- Holds the screws of eleven fork tines from inside a closed square tube.
- Tube: 60 x 60 mm outside with a 3 mm wall, 1,160 mm long, open only at its ends. A plug then fills 12 mm of each end.
- Screws: M8, entering through the lower wall. They stand in pairs, 24 mm apart across the tube; eleven pairs at 110 mm pitch, centred on its length.
- The screws reach 9 mm past the wall's inner face.
- Load: about 0.7 kN pull on a screw from a loaded tine.
- No tool reaches the middle of the tube.
- Slight damp may stay inside.
- 120 a year.

The 3 mm tube wall would hold barely two and a half turns of an M8 thread, and nobody can hold 22 loose nuts inside a closed tube. One long tapped bar solves both: it slides in from the end and puts all the threads in place at once.

Its length is 1,130 mm, which leaves 3 mm to the plug at each end. The width of 40 mm goes easily into the 54 mm inside the tube and leaves 4 mm of steel outside each hole. The thickness of 8 mm gives a full screw diameter of thread, far more than 0.7 kN needs, and the screws still pass right through.

Flat bar in S235 comes in this section, so it is only sawn, drilled and tapped. Phosphating and oil keep rust off without clogging the threads as paint would. The phosphate alone is porous, so the bar is oiled before it slides in.

The model, in build123d:

```python
"""Nut bar."""

from functools import cache
from build123d import *

TINES = 11
TINE_PITCH = 110
TINE_SCREWS = 12
NUT_BAR = (1130, 40, 8)  # length, width and thickness; lies in the square tube
UP = (Align.CENTER, Align.CENTER, Align.MIN)
FLIP = Rot(180, 0, 0)


def on(z, points=((0, 0),), about=(0, 0), under=False):
    """Places on the face at that height, looking up, or down if under."""
    return [Pos(about[0] + x, about[1] + y, z) * (FLIP if under else Pos()) for x, y in points]


def turned(*corners):
    """A solid of revolution about Z through corners (diameter, height) or (diameter, height, chamfer)."""
    points, outline = [Vector(c[0] / 2, 0, c[1]) for c in corners], []
    for k, corner in enumerate(corners):
        sides = (points[k - 1], points[(k + 1) % len(points)])
        outline += [points[k] + (p - points[k]).normalized() * corner[2] for p in sides] if len(corner) > 2 else [points[k]]
    return Solid.revolve(Face(Wire.make_polygon(outline)), 360, Axis.Z)


def cut(tool, places=None):
    """Takes the tool out of the part that is being built, at each place."""
    with Locations(*(places or [Pos()])):
        add(tool, mode=Mode.SUBTRACT)


def hole(d, depth, above=0):
    return turned((0, above), (d, above), (d, -depth), (0, -depth))


TINE_YS = [TINE_PITCH * (k - (TINES - 1) / 2) for k in range(TINES)]


@cache
def make_nut_bar():
    with BuildPart() as part:
        Box(*NUT_BAR, align=UP)
        cut(hole(8, NUT_BAR[2]), on(NUT_BAR[2], [(y, way * TINE_SCREWS) for y in TINE_YS for way in (1, -1)]))
    return part.part


result = make_nut_bar()
```
